Abrasive dust must be kept off the two guide rails, 580 mm long, under a 600 mm grinding table that is pushed by hand over 270 mm. Measured from the table's underside, each long side of the table has six M3 threads at 100 mm pitch, 3.5 mm up; the rails' carriages reach 24 mm down, and the saddle's top lies 26 mm down. Along the front, sliding dogs leave a space only 3.7 mm deep against the table, up to 8.5 mm above its underside, and a fixed block stands 6 mm from the table's face; both sides of the table need a shield, so 1,000 a year.

A skirt that moves with the table covers the rails at every point of the stroke. It is a flat strip of 3 mm aluminium 5052-H32, laser-cut, which does not rust and needs no paint.

The strip is as long as the table, 600 mm, and so passes the rails by 10 mm at each end. It is 32 mm high: 24 mm hang below the table and hide the carriages to their feet, with 2 mm left over the saddle. The other 8 mm lie on the table's edge, 0.5 mm below the limit set by the dogs.

In depth the dogs leave 0.7 mm over the strip, so the screw heads must not stand out; an M3 pan head would be 2.4 mm high. The six holes are therefore countersunk to 6.8 mm, which takes 1.6 of the 3 mm. The fixed block is passed with 3 mm to spare. The same strip fits front and rear.

The part in build123d (millimetres):

```python
"""Dust strip. Skirt over the rails. Origin: on the row of screws, at the face that lies on the table; y points up.

STRIP_Z and STRIP_SCREW_Z are heights above the bench, where the table's underside lies at 170."""

from build123d import *

UP = (0, 0, 1)
TABLE_L = 600
STRIP_T, STRIP_Z, STRIP_SCREW_Z, STRIP_SCREWS, STRIP_PITCH, STRIP_HOLE, STRIP_SINK = 3, (146, 178), 173.5, 6, 100, 3.6, 6.8


def row(count, pitch):
    """Evenly spaced places about zero."""
    return [(k - (count - 1) / 2) * pitch for k in range(count)]


def outline(points, plane=Plane.XY, radius=0):
    with BuildSketch(plane) as sketch:
        with BuildLine():
            Polyline(*points, close=True)
        make_face()
        if radius:
            fillet(sketch.vertices(), radius)
    return sketch.sketch


def oblong(xs, ys, z=0, radius=0):
    return outline([(xs[0], ys[0]), (xs[1], ys[0]), (xs[1], ys[1]), (xs[0], ys[1])], Plane.XY.offset(z), radius)


def block(xs, ys, zs, mode=Mode.ADD, radius=0):
    extrude(oblong(xs, ys, zs[0], radius), zs[1] - zs[0], dir=UP, mode=mode)


with BuildPart() as strip:
    block(row(2, TABLE_L), [z - STRIP_SCREW_Z for z in STRIP_Z], (0, STRIP_T))
    with Locations(*[(x, 0, STRIP_T) for x in row(STRIP_SCREWS, STRIP_PITCH)]):
        CounterSinkHole(STRIP_HOLE / 2, STRIP_SINK / 2, counter_sink_angle=90)

result = strip.part
```
